We need the lid of the flat water tank that slides forward under a robot mop's tail. It closes the water room for good and carries the tank on the robot's rails.

Origin on the floor under the robot's middle, x to the rear.
- **Tank bottom:** polycarbonate, 170 mm radius, cut off at x 49. Its rim is at z 16.4 with 2.2 mm walls. Water lies behind a partition at x 74 to 76.2, which a 9 mm pump grommet crosses at y -76.
- **Robot:** ribs down to z 18.6. Two rails at x 51 to 73, y ±98 to 101, have inward lips with their tops at z 16.2. Spring pins press down at x 64, y -118, on a 12 x 6 mm contact block in your part.
- **Latches:** hooks rise at x 56 to 62, y ±146 to 150, and travel 3.5 mm inward.
- **Filling:** 10 mm plug at x 101, y 116.

The full tank weighs about 5 N. 300,000 a year.

Only 2.2 mm lies between the tank's rim and the robot's ribs. The lid is a flat plate of 2 mm, which leaves 0.2 mm to slide. It is injection moulded in polycarbonate like the bottom, so the two can be welded ultrasonically.

A bead 0.4 mm high and 0.9 mm wide at its base runs over the middle of the rim round the water room, and melts into the joint. It stops only at the pump's grommet, which seals there itself. A tongue 1.5 mm deep inside the walls locates the lid for welding.

Two slots, 3.4 mm wide, run from the front edge to x 73. The rails enter them, and the plate beside each slot rests on the rail's lip. Further openings pass the latch hooks over their whole travel and hold the contact block.

At the front edge a ramp, 4 mm long and 1 mm deep, lifts the spring pins as the tank slides on. The filler's hole has a collar below for the plug's grip, and a 0.6 mm recess seats its flap.

CAD program (OpenSCAD, mm):

```openscad
// Tank top.

$fn = 96;

TANK_R = 170;
TANK_FRONT = 49;
TANK_RIM = 16.4;
TANK_TOP = 18.4;
TANK_DRY = 74;
TANK_T = 2.2;
WELD_BEAD = 0.4;  // the energy director, drawn as moulded: the weld melts it into the rim
RAIL_X = [51, 73];
RAIL_Y = 98;
RAIL_T = 3;
LATCH_X = 63;
LATCH_Y = 146;
LATCH_TRAVEL = 3.5;
FILLER_AT = [101, 116];
FILLER_D = 10;
FILLER_TURN = -42;
FILLER_FLAP = [-13, 9];
FILLER_SEAT = TANK_TOP - 0.6;
PUMP_AT = [68, -76];
TANK_PLUG_AT = [64, -118];
PIN_RAMP = [4, 8, 1];  // length, width and depth of the lead-in for the socket's spring pins

eps = 0.01;
skin = 0.001;  // thickness of the slices that a hull joins

function polar(r, angle) = [r * cos(angle), r * sin(angle)];

module rect(x0, x1, y0, y1) {
    translate([x0, y0]) square([x1 - x0, y1 - y0]);
}

module plate(length, width, centre = [0, 0]) {
    translate(centre) square([length, width], center = true);
}

module oval(a, b, width) {
    hull() {
        translate(a) circle(d = width);
        translate(b) circle(d = width);
    }
}

// The shape on the right side, and its mirror image.
module pair() {
    children();
    mirror([0, 1, 0]) children();
}

module prism(z0, z1) {
    translate([0, 0, min(z0, z1)]) linear_extrude(abs(z1 - z0)) children();
}

// The part of a disc beyond x, with its two corners rounded.
module disc_segment(r, x, fillet) {
    cx = x + fillet;
    cy = sqrt(pow(r - fillet, 2) - cx * cx);
    a = atan2(cy, cx);
    rim = 240;
    corner = 32;
    polygon([
        for (i = [0 : rim]) polar(r, -a + 2 * a * i / rim),
        for (i = [1 : corner]) [cx, cy] + polar(fillet, a + (180 - a) * i / corner),
        for (i = [0 : corner - 1]) [cx, -cy] + polar(fillet, 180 + (180 - a) * i / corner)
    ]);
}

module tank_plan() {
    disc_segment(TANK_R, TANK_FRONT, 3);
}

module room(inset) {
    disc_segment(TANK_R - inset, TANK_DRY + inset, 2.4 - inset);
}

// The room with walls at 45 degrees: inset holds at the rim, and way = 1 narrows it downward.
module sloped_room(inset, way, z0, z1) {
    hull() {
        translate([0, 0, z0]) linear_extrude(skin) room(inset + way * (TANK_RIM - z0));
        translate([0, 0, z1 - skin]) linear_extrude(skin) room(inset + way * (TANK_RIM - z1));
    }
}

module weld_bead() {
    half = WELD_BEAD + 0.05;
    difference() {
        sloped_room(TANK_T / 2 - half, 1, TANK_RIM - WELD_BEAD, TANK_RIM + eps);
        sloped_room(TANK_T / 2 + half, -1, TANK_RIM - WELD_BEAD - eps, TANK_RIM + 2 * eps);
    }
}

module filler_flap(by = 0, nail = 0) {
    oval([FILLER_FLAP[0], 0], [FILLER_FLAP[1] + nail, 0], 14 + 2 * by);
}

module filler_bore(lead = 0.5) {
    r = FILLER_D / 2;
    translate([0, 0, TANK_RIM - 2.5 - eps])
        cylinder(r = r, h = FILLER_SEAT - TANK_RIM + 2.5);
    translate([0, 0, FILLER_SEAT - lead])
        cylinder(r1 = r, r2 = r + lead + eps, h = lead + eps);
}

module hook_slot() {
    rect(LATCH_X - 7.2, LATCH_X - 0.8, LATCH_Y - LATCH_TRAVEL, LATCH_Y + 4);
}

module pin_ramp() {
    length = PIN_RAMP[0];
    width = PIN_RAMP[1];
    depth = PIN_RAMP[2];
    translate([TANK_FRONT, TANK_PLUG_AT[1] + width / 2, TANK_TOP])
        rotate([90, 0, 0])
            linear_extrude(width)
                polygon([
                    [-length * eps, -depth * (1 + eps)],
                    [length * (1 + eps), depth * eps],
                    [-length * eps, depth * eps]
                ]);
}

difference() {
    union() {
        prism(TANK_RIM, TANK_TOP) tank_plan();

        // A tongue locates it for ultrasonic welding, and a bead runs over the middle of the rim, from the pump's grommet round the water room and back to it
        difference() {
            weld_bead();
            prism(TANK_RIM + 1, TANK_RIM - 1)
                plate(4, 9, [TANK_DRY + TANK_T / 2, PUMP_AT[1]]);
        }
        rotate([0, 0, -60])
            rotate_extrude(angle = 120, $fn = 720)
                translate([TANK_R - TANK_T - 1.3, TANK_RIM - 1.5])
                    square([1.2, 1.5 + eps]);
        prism(TANK_RIM + eps, TANK_RIM - 1.5)
            rect(TANK_DRY + TANK_T + 0.1, TANK_DRY + TANK_T + 1.3, -60, 140);

        prism(TANK_RIM + eps, TANK_RIM - 2.5)
            translate(FILLER_AT) circle(d = FILLER_D + 3);
    }

    translate(FILLER_AT) {
        prism(TANK_TOP + eps, FILLER_SEAT)
            rotate(FILLER_TURN) filler_flap(0.5, 4);
        filler_bore();
    }

    prism(TANK_RIM - eps, TANK_TOP + eps) {
        pair() rect(TANK_FRONT - 1, RAIL_X[1], RAIL_Y - 0.2, RAIL_Y + RAIL_T + 0.2);
        pair() hook_slot();
        plate(12, 6, TANK_PLUG_AT);
    }

    // As the tank slides on, a ramp lifts the spring pins onto its top
    pin_ramp();
}
```
